Design the frame inside an elephant robot's head: it holds the ears, tusks and trunk and bolts to the neck. One per robot, 3,000 a year, indoor toy.

Datum: front face of the neck plate, u forward, w up the plate, y across.

- Neck plate: two M4 screws at w = 42, y = ±8.
- Ear brackets, one on each side face: M4 at u = 17, w = 34 and 50.
- Tusks, outside both sides: M4 at u = 28.5, w = 21.
- Trunk: a bracket straddles the frame and turns on M4 screws at u = 37.5, w = 18. With its washers it takes a width of 44 mm. The inner face of its crosspiece is 8.5 mm ahead of the pivot, but only 8.1 mm at the frame's outer faces, where the bracket's bends (inner radius 2 mm) have begun. The frame should stop it between 20 and 25° either way.
- Load: 20 N up or down at the trunk's end, about 71 mm ahead of the neck screws.
- Spanners must reach the nuts inside.

The neck wants a flat back and the other parts want two parallel sides 44 mm apart, so the frame is a channel that opens forward. The open front lets a spanner in. I laser-cut it from 2 mm 5052-H32, fold it twice and anodise it.

The web is 24.4 mm high, centred on the neck screws. The trunk load brings 20 × 71 = 1.4 N m to it. Across the screw row three holes leave 31.4 mm of width, which gives 21 mm³ and about 68 MPa, well under yield.

Each side is high at the back for the ear screws and slopes down to a nose 16 mm high round the trunk pivot. The nose ends 5.6 mm ahead of the pivot. As the trunk bracket swings, its crosspiece meets the nose's upper or lower corner, so the stop needs no extra piece. Spare holes follow the 8 mm grid on the web.

The part in CadQuery (millimetres):

```python
"""Head frame. A channel that opens forward; its web lies on x = 0, and z is w."""

import cadquery as cq

GRID = 8
HOLE = 4.2  # M4 screws and toy-brick pins
MARGIN = 4.2  # from the last hole to the edge
BRACKET = 2  # the gauge of the brackets in the head
STRIP = 2.5
FRAME_W, FRAME_ROW = 44, 42
EAR_SCREW_U = 19.5
TUSK_U = 31
TUSK_W = 21
TRUNK_U = 40
TRUNK_W = 18
TRUNK_STOP = 8
FRAME_NOSE = 5.6


def row(count, first=None, pitch=GRID):
    first = -(count - 1) * pitch / 2 if first is None else first
    return [first + k * pitch for k in range(count)]


def grid(xs, ys):
    return [(x, y) for x in xs for y in ys]


low, high = FRAME_ROW - GRID - MARGIN, FRAME_ROW + GRID + MARGIN
ear, tusk, trunk = EAR_SCREW_U - STRIP, TUSK_U - STRIP, TRUNK_U - STRIP
corners = [(0, low), (GRID, low), (tusk - 5, TRUNK_W - TRUNK_STOP), (trunk + FRAME_NOSE, TRUNK_W - TRUNK_STOP),
           (trunk + FRAME_NOSE, TRUNK_W + TRUNK_STOP), (ear + 6, high), (0, high)]
holes = grid([ear], row(3, FRAME_ROW - GRID)) + grid([ear + GRID], row(2, FRAME_ROW - GRID)) + [(tusk, TUSK_W), (trunk, TRUNK_W)]
half = FRAME_W / 2

# The side outline over the full width, with the outer radius of the bends
frame = (
    cq.Workplane("XZ")
    .polyline(corners)
    .close()
    .extrude(half, both=True)
    .edges("|Y and (not <X) and (not >X)")
    .fillet(4)
    .edges("|Y and >X")
    .fillet(1)
    .edges("|Z and <X")
    .fillet(2 * BRACKET)
)

# The room between the flanges, with the inner radius of the bends
inside = (
    cq.Workplane("XY")
    .box(trunk + FRAME_NOSE, FRAME_W - 2 * BRACKET, 2 * high, centered=(False, True, False))
    .edges("|Z and <X")
    .fillet(BRACKET)
    .translate((BRACKET, 0, 0))
)

web_holes = cq.Workplane("YZ").pushPoints(grid(row(3), row(3, FRAME_ROW - GRID))).circle(HOLE / 2).extrude(BRACKET)
flange_holes = cq.Workplane("XZ").pushPoints(holes).circle(HOLE / 2).extrude(half, both=True)

result = frame.cut(inside).cut(web_holes).cut(flange_holes)
```
